A robot's elbow motor projects from the side of its casting, and needs a hood that a fitter can take off.

All positions are from the motor's axis and the casting's side face; "forward" is toward the hand.

- Round opening to cover: 144 mm across
- Motor: octagonal, 100 mm across flats, to 36 mm out, then an encoder 70 mm round to 66 mm out, its end edge bevelled 5 mm
- The encoder's socket reaches 50 mm forward, and a 10 mm cable bends into it from the casting
- M4 threads: 92 mm forward and 30 mm up; 55 mm back, at 55 mm up and 55 mm down
- Mist, chips and knocks while the arm swings; painted in the arm's colour
- 60 pieces a year

One hood for each arm, 60 a year and curved all over, is a job for powder printing in PA12. It takes paint and gives a little when struck.

At the face the outline is about 220 long and 160 high. It covers the round opening all round and runs out 134 forward, which gives the cable room to bend and takes in the front screw. The hood is 94 deep and narrows to less than half size at its end. A flat facet slopes across its upper side and passes about 6 clear of the encoder.

The wall is 3. Three M4 × 16 screws sit in deep wells, each on 8 mm of nylon, because screws through the hood's full depth there would be some 65 to 80 long. The lower rear well breaks out through the narrowing skin, so it is opened there as a notch. Two shallow seam lines, 3 wide and 1 deep, mark the surface.

The hood's rim and the feet of its wells are bedded on a 2 mm bead of liquid gasket, because mist would creep in under them if they met the casting dry. Whenever the hood has been off, the old bead is scraped away and a fresh one laid.

The part in build123d (millimetres):

```python
"""Elbow hood. The motor's axis is x = z = 0, with forward to -x and up to +z. The casting's side face lies at y = -62, and the hood stands out from it to -y. Its rim and its wells' feet are bedded on liquid gasket."""

import math
from typing import NamedTuple
from build123d import *

PX = (1, 0, 0)
PY = (0, 1, 0)
NY = (0, -1, 0)
UP = (0, 0, 1)
CUT = Mode.SUBTRACT


def seat(at, out=UP, toward=None):
    """A place whose z axis points out of a face."""
    return Location(Plane(at, x_dir=toward or (PY if abs(out[0]) > 0.99 else PX), z_dir=out))


def seats(out, points):
    return [seat(p, out) for p in points]


def lift(z):
    return Pos(0, 0, z)


def polar(radius, degrees):
    return radius * math.cos(math.radians(degrees)), radius * math.sin(math.radians(degrees))


class Screws(NamedTuple):
    """A set of screws: where their heads bear, thread, length, the thickness that they clamp and how deep the heads are sunk."""
    seats: list
    m: int
    length: int
    grip: float
    sink: float = 0
    kind: str = "Cap screw"

    def at(self, *places):
        return self._replace(seats=[p * s for p in places for s in self.seats])

    @property
    def name(self):
        return f"{self.kind} M{self.m}x{self.length}" + ", thread lock" * (self.grip < self.m and self.m >= 5)


CLEARANCE = {3: 3.4, 4: 4.5, 5: 5.5, 6: 6.6, 8: 9, 10: 11, 12: 13.5, 16: 17.5}
COUNTERBORE = {3: 6.5, 4: 8, 5: 10, 6: 11, 8: 15, 10: 18, 12: 20, 16: 34}
HOOD_WALL = 3
SEAM = (3, 1)  # width and depth of the hoods' seam lines
ELBOW_SIDE = -62
J3_COVER = [(86, 0), (64, 59), (5, 78), (-60, 70), (-112, 38), (-134, 15), (-108, -22), (-58, -66), (0, -82), (63, -59)]
J3_COVER_CROWN = [(ELBOW_SIDE, 1), (-95, 0.98), (-125, 0.9), (-146, 0.72), (-156, 0.45)]  # y, and size of the outline
J3_COVER_PEAK, J3_COVER_FACET, J3_COVER_SEAM = 45, Plane((0, -100, 76), z_dir=(0, -8, 7)), (18, 40, 28)  # the seam's x, z and lean
J3_COVER_NOTCH = (35, -45)
J3_COVER_SCREWS = Screws(seats(NY, [(x, ELBOW_SIDE - 8, z) for x, z in ((-92, 30), (55, 55), (55, -55))]), 4, 16, 8, 85)


def across(axis, level):
    """The sketch plane square to an axis; it keeps the other two coordinates in their order."""
    return {"x": Plane.YZ.offset(level), "y": Plane.XZ.offset(-level), "z": Plane.XY.offset(level)}[axis]


def span(length, middle=0):
    return middle - length / 2, middle + length / 2


def oblong(us, vs):
    return [(us[0], vs[0]), (us[1], vs[0]), (us[1], vs[1]), (us[0], vs[1])]


def outline(plane, points, radius=0, smooth=False):
    with BuildSketch(plane) as sketch:
        with BuildLine():
            Spline(*points, periodic=True) if smooth else Polyline(*points, close=True)
        make_face()
        if radius:
            fillet(sketch.vertices(), radius)
    return sketch.sketch


def prism(axis, points, levels, radius=0, mode=Mode.ADD):
    extrude(outline(across(axis, levels[0]), points, radius), levels[1] - levels[0], dir={"x": PX, "y": PY, "z": UP}[axis], mode=mode)


def block(xs, ys, zs, radius=0, mode=Mode.ADD):
    prism("z", oblong(xs, ys), zs, radius, mode)


def pad(place, width, length, zs, radius=0, mode=Mode.ADD):
    plane = Plane(place * lift(zs[0]))
    extrude(outline(plane, oblong(span(width), span(length)), radius), zs[1] - zs[0], dir=plane.z_dir, mode=mode)


def spun(places, profile, mode=Mode.ADD):
    """A profile of (diameter, z), revolved about each place's z axis."""
    points = [(d / 2, z) for d, z in profile]
    with BuildPart() as body:
        revolve(outline(Plane.XZ, [p for k, p in enumerate(points) if p != points[k - 1]]), Axis.Z)
    add([p * body.part for p in (places if isinstance(places, list) else [places])], mode=mode)


def rod(places, d, zs, mode=Mode.ADD):
    spun(places, [(0, zs[0]), (d, zs[0]), (d, zs[1]), (0, zs[1])], mode)


def inset(points, by):
    """The outline drawn in all round."""
    sense = math.copysign(1, sum(a[0] * b[1] - a[1] * b[0] for a, b in zip(points, points[1:] + points[:1])))
    out = []
    for a, p, b in zip(points[-1:] + points, points, points[1:] + points[:1]):
        u, v = (Vector(*p) - Vector(*a)).normalized(), (Vector(*b) - Vector(*p)).normalized()
        step = (u + v) * (sense * by / (1 + u.dot(v)))
        out.append((p[0] - step.Y, p[1] + step.X))
    return out


def flowing(axis, rows, mode=Mode.ADD):
    """A smooth body through rows of (level, outline)."""
    loft([outline(across(axis, level), points, smooth=True) for level, points in rows], mode=mode)


def mouths(screws):
    return [s * lift(-screws.grip) for s in screws.seats]


def cover_with_wells(outer, room, screws):
    """A printed shell whose screws sit in wells."""
    with BuildPart() as hollow:
        add(room)
        rod(mouths(screws), COUNTERBORE[screws.m] + 6, (-2, screws.grip + screws.sink), CUT)
    with BuildPart() as cover:
        add(outer)
        add(hollow.part, mode=CUT)
        rod(screws.seats, COUNTERBORE[screws.m] + 0.5, (0, screws.sink), CUT)
        rod(screws.seats, CLEARANCE[screws.m] + 0.3, (-screws.grip - 1, 0), CUT)
    return cover.part


def open_well(screws, place, height, way):
    with BuildSketch(Plane(place * lift(height))) as notch:
        SlotCenterPoint(polar(COUNTERBORE[screws.m], way), (0, 0), COUNTERBORE[screws.m] + 0.5)
    extrude(notch.sketch, screws.sink, dir=Plane(place).z_dir, mode=CUT)


def elbow_hood_body(wall):
    rows = [(y, f, [(J3_COVER_PEAK + (x - J3_COVER_PEAK) * f, z * f) for x, z in J3_COVER]) for y, f in J3_COVER_CROWN]
    with BuildPart() as body:
        flowing("y", [(y + wall / HOOD_WALL + (1 - f) * wall * 1.2, inset(edge, wall * f)) for y, f, edge in rows])
        split(bisect_by=J3_COVER_FACET.offset(-wall), keep=Keep.BOTTOM)
    return body.part


(tip, level), (x, z, lean) = J3_COVER[5], J3_COVER_SEAM
with BuildPart() as seams:
    block((tip - 5, x - 55), (J3_COVER_CROWN[-1][0], ELBOW_SIDE - 2), (level + 1, level + 1 + SEAM[0]))
    pad(seat((x, ELBOW_SIDE, z), NY) * Rot(0, 0, lean), 84, SEAM[0], (10, 100))
    add(elbow_hood_body(SEAM[1]), mode=CUT)
with BuildPart() as outer:
    add(elbow_hood_body(0))
    add(seams.part, mode=CUT)
with BuildPart() as hood:
    add(cover_with_wells(outer.part, elbow_hood_body(HOOD_WALL), J3_COVER_SCREWS))
    open_well(J3_COVER_SCREWS, J3_COVER_SCREWS.seats[-1], *J3_COVER_NOTCH)

result = hood.part
```
